Two belt stages turn a robot's tool. Between them, one short upright shaft carries the large pulley of the first stage and the pinion of the second.

Heights are from the underside of the lower bearing.

- Bearings: two 6000 (10 × 26 × 8 mm), touching, from 0 to 16. Inner ring 15.1 mm over its land.
- Pinion: from 18.5 to 34, bore 12 mm with a 4 mm keyway. It is of 6061-T6 aluminium, its bore chamfered 0.5 mm at the ends.
- Pulley: hub from 34 to 42, toothed rim from 34 to 44.5, the same bore and keyway. It must come off upward, to change belts.
- Room below the bearings: 4 mm.
- Torque: 3.8 N m peak, reversing.
- Belt loads: up to 490 N at the pinion's middle and 220 N, the opposite way, at the pulley.
- 120 a year.

Everything must go on from one end or the other, so the shaft has a single collar in the middle. It is 14.9 mm across and 2.5 mm thick, with the bearings below and the pinion above.

Below the collar, a 10 mm journal ends in a groove for an E-clip, which holds both bearings in the room available. Above it, an 11.98 mm seat carries pinion and pulley on one 20 mm key. The seat ends 0.3 mm under the top of the pulley's hub, so a washer and an M4 screw in the shaft's end clamp the stack.

That clamping sets the collar's diameter. At 14 mm, between its own 0.3 mm chamfer and the pinion's 0.5 mm, a ring only 0.2 mm wide would be left, 7.5 mm² without the keyway. An M4 screw of class 8.8 pulls with about 4 kN, which would make 530 MPa, and the pinion's aluminium yields at about 275. At 14.9 mm, with the upper chamfer kept at 0.3 mm, the ring has 25 mm² and bears about 160 MPa, and the collar still stays within the inner ring's land.

I turn it from C45, mill the keyseat and grind the seats. With the pinion's load alone, the journal at the middle of the upper bearing sees 490 × 14.25 / 98 = 71 MPa. The key passes 3.8 / 0.006 = 630 N. Over the 5.7 mm that bear in the pulley, on a seat 2.5 mm deep, that is 44 MPa. Both are low for C45, even reversing.

The part in OpenSCAD (millimetres):

```openscad
// Intermediate shaft. z = 0 is its lower end, 3 mm below the underside of the lower bearing.

$fn = 96;
eps = 0.01;

PITCH = 0.7;  // M4
LEAD_IN = 0.5;
COLLAR_LEAD_IN = 0.3;  // the collar's upper chamfer, at the pinion's seat
NIP = 0.3;  // the pulley's hub stands so proud of the shaft's end, for the washer to clamp
FACE = 13.5;
THIN_FLANGE = 1;
KEYWAY_4 = 4;
KEYSEAT_4 = 3.5;  // its floor, from the axis
HUB = 8;
PINION_H = 2 * THIN_FLANGE + FACE;
PINION_Z = 21.5;
STUB_THREAD = 9;
STUB_END = PINION_Z + PINION_H + HUB - NIP;
JOURNAL_R = 10 / 2;
COLLAR_R = 14.9 / 2;
COLLAR_Z = 19;
STUB_R = 11.98 / 2;
CLIP_GROOVE = [8, 1.1];  // DIN 6799, size 8

CLIP_Z = 3;  // the clip's upper face
STUB_KEY = 20;  // the key's length

module drilled(diameter, depth) {
    translate([0, 0, -depth])
        cylinder(d = diameter, h = depth + eps);
}

module tapped(size, depth) {
    drilled(size, depth);
    drilled(size - PITCH, depth + 2 * PITCH);
}

// Half section of the turned piece, with a lead-in on each outer corner.
module section() {
    polygon([
        [0, 0],
        [JOURNAL_R - LEAD_IN, 0],
        [JOURNAL_R, LEAD_IN],
        [JOURNAL_R, COLLAR_Z],
        [COLLAR_R - LEAD_IN, COLLAR_Z],
        [COLLAR_R, COLLAR_Z + LEAD_IN],
        [COLLAR_R, PINION_Z - COLLAR_LEAD_IN],
        [COLLAR_R - COLLAR_LEAD_IN, PINION_Z],
        [STUB_R, PINION_Z],
        [STUB_R, STUB_END - LEAD_IN],
        [STUB_R - LEAD_IN, STUB_END],
        [0, STUB_END]
    ]);
}

module clip_groove() {
    translate([0, 0, CLIP_Z - CLIP_GROOVE[1]])
        linear_extrude(CLIP_GROOVE[1])
            difference() {
                circle(6);
                circle(d = CLIP_GROOVE[0]);
            }
}

// Round-ended at the bottom, open at the shaft's upper end.
module keyseat() {
    translate([KEYSEAT_4, 0, STUB_END])
        rotate([90, 0, 90])
            linear_extrude(3)
                hull()
                    for (side = [-1, 1])
                        translate([0, side * (STUB_KEY - KEYWAY_4 / 2)])
                            circle(d = KEYWAY_4);
}

module intermediate_shaft() {
    difference() {
        rotate_extrude() section();
        clip_groove();
        keyseat();
        translate([0, 0, STUB_END]) tapped(4, STUB_THREAD);
    }
}

intermediate_shaft();
```
